The roller under a crawler's upper chain run overhangs from one side of its fixed axle, and this part keeps it from sliding off the free end. The axle is 36 mm in diameter and has an M12 thread in its end face. The roller's bronze bush ends 0.25 mm short of that face, with a rim from 36 to 43 mm in diameter that turns against the part. All this lies in an oil-filled recess, 56 mm in diameter, whose cover has a plug that comes to 16 mm from the axle's end; the bolt's head takes 7.5 mm of that. The chain pushes sideways with up to 2 kN. We need 200 a year.

The bush's rim wants a smooth, flat steel face to run on, larger than itself. I turn a plain disc from C45 bar, 50 mm in diameter. It covers the 43 mm rim completely and leaves 3 mm all round to the recess, so oil can pass.

The thickness is 6 mm. The bolt head holds it near the middle while the rim pushes about 11 mm further out: 2 kN × 11 mm, spread round the head, bends it at roughly 65 MPa. With the head on top, 2.5 mm remains to the plug.

The hole is 13.5 mm, a normal clearance for M12, as the exact centre does not matter on a flat face. The disc is drilled and parted off on the lathe, and the parted side is faced. Tumbling takes off the burrs, which would otherwise end up in the oil.

CAD program (FreeCAD, mm):

```python
"""Thrust washer."""

import FreeCAD as App
import Part
from FreeCAD import Vector

CLEARANCE = {6: 6.6, 8: 9, 10: 11, 12: 13.5, 14: 15.5, 16: 17.5, 20: 22}
BEARING_D = 44
BEARING_RIM = 3
THRUST_T = 6


def oblong(x0, x1, y0, y1):
    return [(x0, y0), (x1, y0), (x1, y1), (x0, y1)]


def thrust_washer_profile():
    return oblong(CLEARANCE[12] / 2, BEARING_D / 2 + BEARING_RIM, 0, THRUST_T)


profile = thrust_washer_profile()

points = [Vector(r, 0, z) for r, z in profile]
face = Part.Face(Part.makePolygon(points + points[:1]))
part = face.revolve(Vector(0, 0, 0), Vector(0, 0, 1), 360)

result = part
Part.show(result)
```
